A terracotta bird whistle stands in a round cup, and the cup needs a shelf in front of a pole clamp.

The clamp offers a flat upright face, 50 mm wide and 19 mm high. Two M4 screws enter it 18.5 mm to either side of the middle and 3 mm above the face's mid-height. Their washers are 9 mm across. The cup is 38 mm in diameter. Its centre lies 58.5 mm out from the face, its underside 8 mm below the face's mid-height, and one M4 screw holds it from below.

Someone may press on the whistle with 30 N. Water gets spilt here at every filling. The audience sees this piece through a clear dome and hands work close to it, so no sharp corners. Four a year.

Water and an audience speak for bare stainless steel. The shelf is a 304 sheet of 1.9 mm, cut by laser, bent once and tumbled.

The plate is as wide as the clamp, 50 mm, and 82 mm long. This leaves 6 mm beside the cup and 4.5 in front of it. The front corners are rounded to 14 mm.

The upright leg is 20 mm high and covers the clamp's face. Its two 4.5 mm holes are 12.9 mm above the plate's underside, which puts the cup at its height. They also stay 5.7 mm clear of the bend, so bending doesn't pull them out of round. The inside bend radius is 3 mm.

The bend carries the load: 30 N × 58.5 mm on a section of 50 × 1.9² / 6 = 30 mm³ gives 58 MPa. The steel yields at about 210. A third 4.5 mm hole takes the cup's screw.

The part in build123d (millimetres):

```python
"""Shelf. The origin lies on the clamp's face, midway across it and 9.9 below its mid-height, level with the plate's underside; z points up and the plate runs toward -Y."""

from build123d import *

CLAMP_W = 50
SCREW_PITCH = 37
M4_HOLE = 4.5
BLOCK_SCREW_Z = 3
SHEET_T = 1.9
SHELF_TIP_R = 1
SHELF_REACH, SHELF_LEG, SHELF_BEND_R, SHELF_CORNER_R, SHELF_DROP, CUP_REACH = 82, 20, 3, 14, 9.9, 58.5


def facing(point, direction):
    """A place at point whose z runs along direction."""
    return Plane(origin=point, z_dir=direction).location


BLOCK_SCREWS = [(x, BLOCK_SCREW_Z) for x in (-SCREW_PITCH / 2, SCREW_PITCH / 2)]


def angle_section(first, second, radius):
    """A bent sheet's section: its outside corner at the origin, one leg toward -x and one toward +y."""
    with BuildSketch() as section:
        Polygon((0, 0), (0, second), (-SHEET_T, second), (-SHEET_T, SHEET_T), (-first, SHEET_T), (-first, 0), align=None)
        fillet(section.vertices().sort_by_distance((0, 0, 0))[0], radius + SHEET_T)
        fillet(section.vertices().sort_by_distance((-SHEET_T, SHEET_T, 0))[0], radius)
    return section.sketch


with BuildPart() as shelf:
    extrude(Plane.YZ * angle_section(SHELF_REACH, SHELF_LEG, SHELF_BEND_R), CLAMP_W / 2, both=True)
    fillet(shelf.edges().filter_by(Axis.Z).group_by(Axis.Y)[0], SHELF_CORNER_R)
    fillet(shelf.edges().filter_by(Axis.Y).group_by(Axis.Z)[-1], SHELF_TIP_R)
    with Locations((0, -CUP_REACH, 0), *[facing((x, 0, z + SHELF_DROP), (0, 1, 0)) for x, z in BLOCK_SCREWS]):
        Cylinder(M4_HOLE / 2, 3 * SHEET_T, mode=Mode.SUBTRACT)

result = shelf.part
```
